- Holds one end of a drone's battery on the roof plate; 4,000 a year.
- Datum: the part's middle on the plate, y toward the pack's end, z up.
- Pack: 86 mm wide, 44 mm high, ending at y 20.5, on a 1 mm rubber liner.
- Roof plate: about 30 mm wide, with 3.2 mm holes at x ±9, y -6.5 and 16.5, for M3 screws from below.
- Two of the plate's own screws, with heads 5.7 mm across, stand at x ±12, y -16.5. A key must reach them from above.
- A 20 mm strap at y 5.5 crosses the pack and is pulled to 50 N at each side.
- Full thrust without payload presses the pack down with 68 N, half of it on this part.
- Propellers sweep to within 57 mm of the centre line at y 22.5.
- Outdoors, with knocks.

A channel does it: a floor on the plate and two walls that keep the pack from sliding sideways. It is moulded in glass-filled nylon, stiff enough to carry a wide floor on a narrow plate.

The channel is 87.2 mm wide at its floor, 0.6 mm a side over the pack. The walls are 51 mm high and lean out by 0.6 degrees, so the core draws. The part is 94.3 mm wide at the top and clears the propellers.

Each wall has a slot of 21.5 x 3 mm for the strap, under a 6 mm bar. The strap's 50 N bends the floor over 36 mm. At its weakest section, through all three holes on one side, the 3 mm floor has a modulus of about 49 mm³, which gives 37 MPa.

Four 4 mm holes take M3 brass inserts, because threads cut in 3 mm of nylon would wear. Two 6.2 mm holes let the plate's screws and their key through, so the roof comes off with the cradle in place.

CAD program (build123d, mm):

```python
"""Cradle. Moulded; its walls lean out by the draft"""

import math
from build123d import *

MID_POST = (12, 36)
DRAFT = 0.6
CRADLE_W, CRADLE_L, CRADLE_H, CRADLE_WALL, CRADLE_Y, CRADLE_R = 93.2, 45, 51, 3, 52.5, 4
CRADLE_BOLTS, INSERT_D, HEAD_CLEAR = [(9, 46), (9, 69)], 4, 6.2  # M3 inserts that bear on the top plate, and room for its screws' heads
STRAP_Y = 58
STRAP_SLOT_W, STRAP_SLOT_H, STRAP_BAR_H = 21.5, 3, 6


def pair(x, y):
    return [(x, y), (-x, y)]


def both_sides(half):
    return half + [(-x, y, r) for x, y, r in half[::-1]]


def profile(corners, plane=Plane.XY):
    """A polygon with a radius at each corner."""
    with BuildSketch() as sketch:
        Polygon(*[c[:2] for c in corners], align=None)
        for x, y, *radius in corners:
            if radius and radius[0]:
                fillet(sketch.vertices().sort_by_distance((x, y, 0))[0], radius[0])
    return plane * sketch.sketch


def cradle_envelope():
    """The cradle's outside, before the channel is taken out."""
    lean = CRADLE_H * math.tan(math.radians(DRAFT))
    with BuildPart() as block:
        extrude(profile(both_sides([(CRADLE_W / 2, 0, CRADLE_R), (CRADLE_W / 2 + lean, CRADLE_H, 0)]), Plane.XZ), CRADLE_L, both=True)
        extrude(profile(both_sides([(CRADLE_L / 2 - lean, 0, 0), (CRADLE_L / 2, CRADLE_H, 0)]), Plane.YZ), CRADLE_W, both=True, mode=Mode.INTERSECT)
    return block.part


def cradle_slot(side):
    """The strap's slot in one wall, wider outward."""
    plane = Plane((side * (CRADLE_W / 2 - CRADLE_WALL - 0.5), STRAP_Y - CRADLE_Y, CRADLE_H - STRAP_BAR_H - STRAP_SLOT_H / 2 - 0.1), x_dir=(0, 1, 0), z_dir=(side, 0, 0))
    return plane * RectangleRounded(STRAP_SLOT_W, STRAP_SLOT_H, 0.8, mode=Mode.PRIVATE)


inner, lean = CRADLE_W / 2 - CRADLE_WALL, CRADLE_H * math.tan(math.radians(DRAFT))
slots = [cradle_slot(side) for side in (1, -1)]
with BuildPart() as cradle:
    add(cradle_envelope())
    extrude(profile(both_sides([(inner, CRADLE_WALL, 1.5), (inner + lean, CRADLE_H + CRADLE_WALL, 0)]), Plane.XZ), CRADLE_L, both=True, mode=Mode.SUBTRACT)
    for slot in slots:
        extrude(slot, 2 * CRADLE_WALL, taper=-1, mode=Mode.SUBTRACT)
    with Locations(*pair(MID_POST[0], MID_POST[1] - CRADLE_Y)):
        Hole(HEAD_CLEAR / 2)
    with Locations(*[place for x, y in CRADLE_BOLTS for place in pair(x, y - CRADLE_Y)]):
        Hole(INSERT_D / 2)

result = cradle.part
```
